A white table top shows patterns through 144 small round windows. Design the window.

- It fills a 7 mm through hole in an acrylic panel, which is 6 mm thick there. The holes are 30 mm apart.
- Seen from above it must glow evenly, with no visible lamp, and lie flush so that plates slide over it.
- Drinks get spilt on the table; none may pass.
- The lamp sits on a board 10 mm below the panel's underside, in the middle of a 14 mm round well that screens it from its neighbours.
- It is fitted by hand from below, with the panel upside down.
- 1,440 a year.

With 144 to fit by hand in each table, the window must find its own depth. I give it a head, 9 mm across and 1 mm thick, that stops against the panel's underside. The shank is 6 mm long, the same as the panel's thickness, so it ends flush above. The head has 2.5 mm of room all round in the 14 mm well.

The material is opal acrylic, which scatters the lamp's light and bonds to the panel with the same cement. The shank is 6.9 mm across in the 7 mm hole, which leaves a film of 0.05 mm for cement. The head covers the joint from below, and the cement in it closes the way for spills.

At 1,440 a year a mould is hard to justify for such a simple shape. It is turned from rod and parted off, with the visible end faced first.

CAD program (build123d, mm):

```python
"""Light dot. Its head stops it flush with the top and closes the joint, which the cement fills."""

from build123d import *

TOP_T = 10
DOT_D = 7
TOP_POCKET = 4
DOT_HEAD_D, DOT_HEAD_T, DOT_PLAY = 9, 1, 0.1
DOT_L = TOP_T - TOP_POCKET


def turned(profile):
    """A body of revolution about z through points (radius, z)."""
    with BuildSketch(Plane.XZ) as half:
        Polygon(*profile, align=None)
    revolve(half.sketch, Axis.Z)


DOT_R, DOT_HEAD_R = (DOT_D - DOT_PLAY) / 2, DOT_HEAD_D / 2
LIGHT_DOT = [(0, -DOT_HEAD_T), (DOT_HEAD_R, -DOT_HEAD_T), (DOT_HEAD_R, 0), (DOT_R, 0), (DOT_R, DOT_L), (0, DOT_L)]
profile = LIGHT_DOT

with BuildPart() as part:
    turned(profile)

result = part.part
```
